- Two of these stand side by side in one cheek of a robot's wrist. Each has a mitre gear at its inner end and a spur gear at its outer end, and the spur gears mesh.
- Distances are from the tip of the mitre gear's cone, outward.
- Mitre gear: hub 17 to 35, bore splined with 27 teeth of module 0.6, drawn on by an M6 screw and washer at its front. A 1 mm shim follows.
- Ball bearings 20 x 42 x 12, at 36 to 48 and 84 to 96, then another 1 mm shim. Their outer rings stand against shoulders at 48 and 84 in a steel sleeve.
- Spur gear: 20 mm bore with a 6 mm keyway, from 97 to 120; 51 teeth of module 2, on the part from 104.
- A flat cover closes the cheek at 124.
- Peak torque 41 N m, both ways, at 2,090 rpm, in grease.
- 1,200 a year.

The ball bearings bring their own hardened rings, so this shaft needs strength and not a hard skin. Quenched and tempered 42CrMo4 gives that without the distortion of case hardening.

One diameter, 20 mm and slightly over for a light press, runs from 35 to 120. Both bearings and the spur gear go on from the outer end; the sleeve's shoulders place the bearings, and the shims place the two gears. More steps would only add stops that the shims then have to fight.

At the inner end the spline is 17.4 mm across. A neck of 14.5 mm behind it lets the hob run out before the shoulder, against which the M6 screw draws the mitre gear. This neck carries the highest stress: about 71 MPa of shear at 41 N m, and up to 120 MPa of bending from the mitre's teeth. The bending reverses with every turn, so a crack would start at a sharp corner at the shoulder: with a radius of only 0.1 mm, bending and shear would come to about 500 MPa there, and this steel bears little over 400 in reversal. The corner therefore has a radius of 0.4 mm, which multiplies the bending by about 2.3 and the shear by about 1.9, and so brings them to about 360 MPa together. More would foul the mitre gear's bore, which is 15.4 mm across its spline teeth.

The spur gear overhangs the outer bearing by only 22 mm between centres, so its 860 N bend the shaft with about 24 MPa. A 20 mm long key drives it.

The model, in build123d:

```python
"""Cross shaft."""

import math
from collections import namedtuple
from build123d import *

FOREARM = 1280
LEAD = 0.5  # lead-in chamfer
PRESS = 0.02
PLAY = 0.05
SNUG = 0.012
SPLINE_MODULE, SPLINE_PLAY = 0.6, 0.02  # involute splines of 20 degrees, cut with the gear hob and centred on their flanks
NECK_CORNER = 0.4  # radius at the shoulder, against cracks; the mitre gear's bore just clears it
PITCH = {4: 0.7, 5: 0.8, 6: 1, 8: 1.25, 10: 1.5, 12: 1.75, 16: 2, 20: 2.5}
KEY = {16: (5, 5, 3), 17: (5, 5, 3), 20: (6, 6, 3.5), 22: (6, 6, 3.5), 30: (8, 5, 2.5), 32: (10, 8, 5), 45: (10, 6, 2.5)}  # DIN 6885 by shaft, low keys at 30 and 45: width, height, depth of seat
SHIM = 1  # DIN 988 rings are picked to suit, from 0.5 to 1.5 thick
O = (0, 0)
Flat = namedtuple("Flat", "side box level top")
Holes = namedtuple("Holes", "side spots level d depth tap tap_depth pitch sink ream angle", defaults=(0, 0, 0, None, False, 140))
Turned = namedtuple("Turned", "start outside inside grooves", defaults=((), ()))  # steps of (diameter, up to z)
Groove = namedtuple("Groove", "on d start end corner", defaults=(0,))  # turned from one diameter to another; corner: the radius in its floor's end
Teeth = namedtuple("Teeth", "module count start end")
Key = namedtuple("Key", "shaft z long")
Mitre = namedtuple("Mitre", "module count face hub front back spline")  # front and back of its hub, from the tip of its cone


def way(side):
    return 1 if side[0] == "+" else -1


def polar(r, angle, at=O):
    return at[0] + r * math.cos(math.radians(angle)), at[1] + r * math.sin(math.radians(angle))


def box(u0, v0, u1, v1, r=0):
    return [(u0, v0, r), (u1, v0, r), (u1, v1, r), (u0, v1, r)]


def tapped(side, spots, level, m, depth, pilot=0, pitch=0):
    pitch = pitch or PITCH[m]
    return Holes(side, spots, level, round(m - pitch, 1), pilot or depth + math.ceil(2.5 * pitch), m, depth, pitch)


def tips(t):
    return t.module * (t.count + 2)


def roots(t):
    return t.module * (t.count - 2.5)


def neck(t, end, shoulder):
    """Between a spline and the shoulder behind it, for the hob to run out in."""
    return Groove(shoulder, roots(t) - 0.2, t.end, end, NECK_CORNER)


STEADY = (20, 22, 20)
J6_SHAFT = Turned(137, [(17 + SNUG / 2, 147), (17 + PRESS, 169), (STEADY[0] - PLAY, 1108), (16 - PLAY / 2, 1148)])
J6_MITRE = Mitre(2.5, 18, 10, 32, 17, 35, Teeth(SPLINE_MODULE, 27, 17.3, 26))
J6_END_SCREW = 6
END_THREAD = 15
J6_END_HOLE = tapped("-Z", [O], J6_MITRE.spline.start, J6_END_SCREW, END_THREAD)
NEEDLE = (20, 26, 16)
STEP_Z = 106
J6_PINION_SHAFT = Turned(J6_MITRE.spline.start, [(tips(J6_MITRE.spline), J6_MITRE.back), (NEEDLE[0] - SNUG / 2, STEP_Z + SHIM), (16 + PRESS, FOREARM - J6_SHAFT.outside[-1][1] - 1)],
                         grooves=[neck(J6_MITRE.spline, J6_MITRE.back, NEEDLE[0])])
CHEEK_GEAR = Teeth(2, 51, 104, 120)
CROSS_SHAFT = J6_PINION_SHAFT._replace(outside=[J6_PINION_SHAFT.outside[0], (20 + SNUG, CHEEK_GEAR.end)])
CROSS_KEY = Key(20, 108.5, 20)


def plane(axis, level=0):
    return {"X": Plane.YZ.offset(level), "Y": Plane.XZ.offset(-level), "Z": Plane.XY.offset(level)}[axis]


def point(axis, at, level):
    return Vector({"X": (level, *at), "Y": (at[0], level, at[1]), "Z": (*at, level)}[axis])


def toward(side):
    return point(side[1], O, way(side))


def standing(side, at, level, turn=0):
    """A place whose z points to that side, turned about it."""
    return Plane(point(side[1], at, level), x_dir=point(side[1], (1, 0), 0), z_dir=toward(side)).location * Rot(0, 0, turn)


def rounded(corners):
    """Each corner (u, v, radius) as the start, middle and end of its arc, or as the bare point."""
    spots, out = [Vector(c[0], c[1]) for c in corners], []
    for k, corner in enumerate(corners):
        p, r = spots[k], corner[2] if len(corner) > 2 else 0
        a, b = (spots[k - 1] - p).normalized(), (spots[(k + 1) % len(spots)] - p).normalized()
        half = math.radians(a.get_angle(b)) / 2
        out.append((p + a * r / math.tan(half), p + (a + b).normalized() * (r / math.sin(half) - r), p + b * r / math.tan(half)) if r else (p,))
    return out


def region(arcs):
    edges = [Edge.make_three_point_arc(*a) for a in arcs if len(a) == 3]
    edges += [Edge.make_line(a[-1], b[0]) for a, b in zip(arcs, arcs[1:] + arcs[:1]) if (a[-1] - b[0]).length > 1e-6]
    return Face(Wire(edges))


def outline(corners):
    return region(rounded(corners))


def slab(axis, shape, start, end, edge=0):
    """An outline (or its corners) drawn across an axis from start to end, with both rims rounded."""
    face = shape if isinstance(shape, Face) else outline(shape)
    solid = Solid.extrude(plane(axis, start) * face, point(axis, O, end - start))
    return solid.fillet(edge, [e for e in solid.edges() if abs(e.bounding_box().size.dot(toward("+" + axis))) < 1e-4]) if edge else solid


def pad(axis, shape, start, end, edge=0, mode=Mode.ADD):
    add(slab(axis, shape, start, end, edge), mode=mode)


def pocket(axis, shape, start, end, edge=0):
    pad(axis, shape, start, end, edge, Mode.SUBTRACT)


def spun(axis, at, profile):
    """A profile of (radius, level, fillet) revolved about an axis through at."""
    return Solid.revolve(Plane.XZ * outline(profile), 360, Axis.Z).moved(standing("+" + axis, at, 0))


def turn(axis, at, profile, mode=Mode.ADD):
    add(spun(axis, at, profile), mode=mode)


def ring(inner, outer, start, end, mode=Mode.ADD, corner=0):
    """The corner is the radius on its inner edge at the end."""
    turn("Z", O, [*box(inner, start, outer, end)[:3], (inner, end, corner)], mode)


def tip(d, angle=140):
    """The length of a drill's point."""
    return d / 2 / math.tan(math.radians(angle / 2))


def drill_size(h):
    return round(h.d - 0.3, 1) if h.ream else h.d


def hole_profile(h):
    s = way(h.side)
    steps = ([h.sink] if h.sink else []) + ([(h.tap, h.tap_depth)] if h.tap else []) + [(h.d, h.depth)]
    profile, top = [(0, h.level + s * 0.5)], -0.5
    for d, depth in steps:
        profile += [(d / 2, h.level - s * top), (d / 2, h.level - s * depth)]
        top = depth
    return profile + [(0, h.level - s * (h.depth + tip(drill_size(h), h.angle)))]


def removed(cut):
    """What a machined feature takes away."""
    axis, s = cut.side[1], way(cut.side)
    if isinstance(cut, Holes):
        hole = spun(axis, O, hole_profile(cut))
        return [Pos(point(axis, at, 0)) * hole for at in cut.spots]
    if isinstance(cut, Flat):
        return [slab(axis, box(*cut.box, 10), cut.level, cut.top)]
    if cut.mouth is None:
        return [spun(axis, cut.at, box(cut.inner, cut.level, cut.r, cut.top))]
    return [spun(axis, cut.at, [(cut.inner, cut.level), (cut.r, cut.level), (cut.r, cut.mouth - s * LEAD), (cut.r + LEAD + 0.1, cut.mouth + s * 0.1),
                                (cut.r + LEAD + 0.1, cut.top), (cut.inner, cut.top)])]


def machine(cuts):
    """Takes the machined faces and seats off the piece in hand, then the holes."""
    for holes in (False, True):
        tools = [tool for cut in cuts if isinstance(cut, Holes) == holes for tool in removed(cut)]
        if tools:
            add(tools, mode=Mode.SUBTRACT)


def contour(start, steps, side=1):
    """(radius, z) along turned steps, with a lead-in on each edge; side -1 is a bore."""
    points = []
    for k, (d, end) in enumerate(steps):
        r, begin = d / 2, steps[k - 1][1] if k else start
        before, after = (side * (d - steps[j][0]) if 0 <= j < len(steps) else 9 for j in (k - 1, k + 1))
        points += [(r - side * LEAD, begin), (r, begin + LEAD)] if before > 3 * LEAD else [(r, begin)]
        points += [(r, end - LEAD), (r - side * LEAD, end)] if after > 3 * LEAD else [(r, end)]
    return points


def lathe(t):
    inside = contour(t.start, t.inside, -1) if t.inside else [(0, t.start), (0, t.outside[-1][1])]
    turn("Z", O, contour(t.start, t.outside) + inside[::-1])
    for g in t.grooves:
        ring(*sorted((g.d / 2, g.on / 2 + math.copysign(1, g.on - g.d))), g.start, g.end, Mode.SUBTRACT, g.corner)


def key_outline(key):
    wide = KEY[key.shaft][0]
    return box(-wide / 2, key.z - key.long / 2, wide / 2, key.z + key.long / 2, wide / 2)


def keyseat(key):
    pocket("X", key_outline(key), key.shaft / 2 - KEY[key.shaft][2], key.shaft)


def spline_section(t, depth, play):
    """A spline's teeth from a depth under the pitch circle, in modules, to a little over their tips; the first stands on +x."""
    pressure, pitch, involute = math.radians(20), t.module * t.count / 2, lambda a: math.tan(a) - a
    flank = [(r, math.degrees((math.pi * t.module / 2 - play) / 2 / pitch + involute(pressure) - involute(math.acos(min(1, pitch * math.cos(pressure) / r)))))
             for r in (pitch + k * t.module for k in (-depth, 0.1, 1.2))]
    return region([[Vector(polar(r, 360 * k / t.count + side * half)) for r, half in flank[::-side]] for k in range(t.count) for side in (-1, 1)])


def cut_spline(t):
    teeth = slab("Z", spline_section(t, 1.25, SPLINE_PLAY), t.start - 2, t.end + 1)
    add(spun("Z", O, box(roots(t) / 2 - 0.5, t.start - 1, tips(t), t.end + 0.5)) - teeth, mode=Mode.SUBTRACT)


steps = CROSS_SHAFT
key = CROSS_KEY

with BuildPart() as p:
    lathe(steps)
    cut_spline(J6_MITRE.spline)
    keyseat(key)
    machine([J6_END_HOLE])

result = p.part
```
